- Job: the long structural bar of a toy robot car built from blocks on an 8 mm grid. Two serve as chassis rails, one as a spine.
- It takes pins in a row of 15 places, 8 mm apart, from either side.
- Each pin starts at the plane between two 8 mm layers. From that plane: a collar of 6 mm diameter reaches 0.85 mm in, the shank is 4.76 mm with friction ribs to 4.92, and sprung lips of 5.5 mm open from 7.05 mm on.
- Other bars may lie in the next row and the next layer, 8 mm away. Length at most 120 mm.
- Load as a rail, measured from its middle: cross members are pinned at ±16 mm, and a wheel pushes up with 3.2 N at 52 mm, 29.5 mm out to the side.
- The car falls from a 0.75 m table.
- Indoor use; children press the pins in and out.
- 30,000 a year.

Pins must enter from both sides, so the beam is symmetrical about its mid-plane. It is ABS, moulded in two halves that part there, with 1° of draft, 0.6° in the holes, and no slides.

The section is 7.4 x 7.8 mm, which leaves play to neighbours on the 8 mm grid. Each hole is 4.9 mm, with a 6.2 x 0.8 mm counterbore at both ends. One counterbore takes the pin's collar; the lips catch behind the other.

A solid bar would sink as it cools. Pockets 2.9 mm deep from each face leave a 2 mm web, 0.95 mm side walls, a 1.8 mm rib along the middle and a ring round each hole.

The weakest section is through a hole. The moment there is 3.2 x (52 - 16) = 115 N mm, and the section modulus is about 18 mm³. That gives 6.4 MPa. The wheel stands to the side, so it also twists the rail, by up to 3.2 x 29.5 = 94 N mm. The walls on both sides of a hole, 6.1 mm apart, take this as a pair of forces of 15.4 N. Over half the hole's length these bend each wall by 15.4 x 2.45 = 38 N mm at most, and a wall's modulus is about 9 mm³, which adds 4.2 MPa. Together that is some 11 MPa, against some 40 for ABS. The rest is reserve for the fall, which has to be tested.

The part in FreeCAD (millimetres):

```python
"""Beam 15."""

import math

import FreeCAD as App
import Part
from FreeCAD import Vector

PITCH = 8
BEAM_W, BEAM_H = 7.4, 7.8
HOLE, CBORE, CBORE_DEEP = 4.9, 6.2, 0.8  # the grid's standard pin hole
CATCH = BEAM_H / 2 - CBORE_DEEP  # from a beam's middle to the counterbore's floor, where a pin's lip catches
RING, WALL, TIE, POCKET_DEEP, POCKET_R = 7.5, 0.95, 1.8, 2.9, 0.3
DRAFT, BORE_DRAFT = 1, 0.6
SLOPE = math.tan(math.radians(DRAFT))
BORE_SLOPE = math.tan(math.radians(BORE_DRAFT))
HOLE_MOUTH = [(HOLE / 2, CATCH), (CBORE / 2 - 0.02, CATCH), (CBORE / 2, PITCH / 2), (0, PITCH / 2)]


def turned(profile):
    """A solid of revolution about z from its (radius, height) corners."""
    points = [Vector(r, 0, z) for r, z in profile]
    face = Part.Face(Part.makePolygon(points + points[:1]))
    return face.revolve(Vector(0, 0, 0), Vector(0, 0, 1), 360)


def pin_hole():
    """The room of a pin hole along z, counterbored at both ends."""
    return turned([*[(r, -z) for r, z in HOLE_MOUTH[::-1]], (HOLE / 2 - CATCH * BORE_SLOPE, 0), *HOLE_MOUTH])


def arc(x, y, z, radius, start, end):
    """A level arc about (x, y, z) between two angles in radians."""
    return Part.Arc(*[
        Vector(x + radius * math.cos(a), y + radius * math.sin(a), z)
        for a in (start, (start + end) / 2, end)
    ])


def slot_outline(length, radius, z):
    """A slot along x, with its length between the arcs' centres."""
    right = arc(length / 2, 0, z, radius, -math.pi / 2, math.pi / 2)
    left = arc(-length / 2, 0, z, radius, math.pi / 2, 3 * math.pi / 2)
    top = Part.LineSegment(right.EndPoint, left.StartPoint)
    bottom = Part.LineSegment(left.EndPoint, right.StartPoint)
    return Part.Wire([c.toShape() for c in (right, top, left, bottom)])


def pocket_outline(z, inset):
    """The rounded outline of one pocket midway between two holes, drawn in by inset."""
    reach = RING / 2 + POCKET_R  # from a hole's axis to the centres of the corner rounds
    y_low = TIE / 2 + POCKET_R
    y_high = BEAM_W / 2 - WALL - POCKET_R
    low, high = math.asin(y_low / reach), math.asin(y_high / reach)
    x_low = PITCH / 2 - reach * math.cos(low)
    x_high = PITCH / 2 - reach * math.cos(high)
    ring, corner = RING / 2 + inset, POCKET_R - inset
    quarter = math.pi / 2

    right = [
        arc(x_low, y_low, z, corner, -quarter, -low),
        arc(PITCH / 2, 0, z, ring, math.pi - low, math.pi - high),
        arc(x_high, y_high, z, corner, -high, quarter),
    ]
    left = [
        arc(-x_high, y_high, z, corner, quarter, math.pi + high),
        arc(-PITCH / 2, 0, z, ring, high, low),
        arc(-x_low, y_low, z, corner, math.pi + low, 3 * quarter),
    ]
    top = Part.LineSegment(right[-1].EndPoint, left[0].StartPoint)
    bottom = Part.LineSegment(left[-1].EndPoint, right[0].StartPoint)
    return Part.Wire([c.toShape() for c in [*right, top, *left, bottom]])


def pockets(holes):
    """The three-cornered pockets that core out a row of holes."""
    upper = Part.makeLoft([
        pocket_outline(BEAM_H / 2, 0),
        pocket_outline(BEAM_H / 2 - POCKET_DEEP, POCKET_DEEP * SLOPE),
    ], True, True)
    lower = upper.rotated(Vector(0, 0, 0), Vector(0, 0, 1), 180)
    return [
        pocket.translated(Vector((i - (holes - 2) / 2) * PITCH, 0, 0))
        for i in range(holes - 1)
        for pocket in (upper, lower)
    ]


holes = 15

length = (holes - 1) * PITCH
half = Part.makeLoft([
    slot_outline(length, BEAM_W / 2, 0),
    slot_outline(length, BEAM_W / 2 - BEAM_H / 2 * SLOPE, BEAM_H / 2),
], True, True)
half = half.cut(pockets(holes))
beam = half.fuse(half.mirror(Vector(0, 0, 0), Vector(0, 0, 1))).removeSplitter()

pin = pin_hole()
beam = beam.cut([pin.translated(Vector(i * PITCH - length / 2, 0, 0)) for i in range(holes)])

result = beam
Part.show(result)
```
